A suction pad swivels on a steel ball inside a hub. This part fills the bore below the ball. It bears the ball when the lifter stands on the floor, and keeps the vacuum below from reaching the swivel.

All heights are from the plate that closes the bore:
- Bore: 30.2 mm in diameter, opening out by 0.7 mm a side over the lowest 2 mm.
- Ball: 30 mm in diameter, centre at 32 mm, with a flat on its underside at 17.5 mm. It must stay free to turn.
- Load: 143 N down while the lifter stands on the floor. In a lift the ball pulls away upward.
- Pressure: −80 kPa below, open air above.
- The part is put in by hand from below. Oil and grease are present.
- 1,600 are needed a year.

Acetal slides well on a greased steel ball, withstands oil and turns cleanly from bar. At 1,600 a year that avoids a mould.

The body is 30.04 mm in diameter, so it drops into the bore by hand, and 20.5 mm high. Its top is a shallow cone of 140° included angle, which meets the ball on a ring. A cone is simpler to turn than a matching sphere. It is set 0.15 mm clear of the ball, so that closing the bore does not pinch the swivel. The cone's point lies 1.6 mm below the ball's flat.

The loose fit cannot seal, so a groove 7 mm above the plate holds a 26 × 2.5 O-ring. Between the 26 mm groove floor and the bore the cord is squeezed from 2.5 to 2.1 mm, or 16%. The bore's flare leads the ring in. Air pressure on the seat, about 57 N at −80 kPa, holds it down on the plate.

The part in FreeCAD (millimetres):

```python
"""Ball seat. A conical dish under the ball; its O-ring keeps the swivel out of the vacuum.
z = 0 is the suction pad's lip, 26 mm below the face of the plate that the seat stands on."""

from math import radians, sin, tan
import FreeCAD as App
import Part
from FreeCAD import Vector

THIN_PLATE = 6
BALL_D = 30
BALL_Z = 58
BALL_PLAY = 0.2
SEAT_TOP = 46.5
SEAT_CONE = 70
SEAT_PLAY = 0.15
GROOVE_Z = 33
GROOVE_W = 3.3
GROOVE_D = 26
PAD_PLATE_Z = 20
PAD_PLATE_TOP = PAD_PLATE_Z + THIN_PLATE


def half_section(*corners):
    """The half section of a round piece, as (radius, height) corners."""
    points = [Vector(r, 0, z) for r, z in corners]
    return Part.Face(Part.makePolygon(points + points[:1]))


SOCKET_R = (BALL_D + BALL_PLAY) / 2
SEAT_R = SOCKET_R - 0.08
DISH_Z = BALL_Z - (BALL_D / 2 + SEAT_PLAY) / sin(radians(SEAT_CONE))
DISH_R = (SEAT_TOP - DISH_Z) * tan(radians(SEAT_CONE))

low, high = GROOVE_Z - GROOVE_W / 2, GROOVE_Z + GROOVE_W / 2
section = half_section((0, PAD_PLATE_TOP), (SEAT_R, PAD_PLATE_TOP), (SEAT_R, low), (GROOVE_D / 2, low), (GROOVE_D / 2, high), (SEAT_R, high),
                       (SEAT_R, SEAT_TOP - 0.5), (SEAT_R - 0.5, SEAT_TOP), (DISH_R, SEAT_TOP), (0, DISH_Z))
seat = section.revolve(Vector(0, 0, 0), Vector(0, 0, 1), 360)

result = seat
Part.show(result)
```
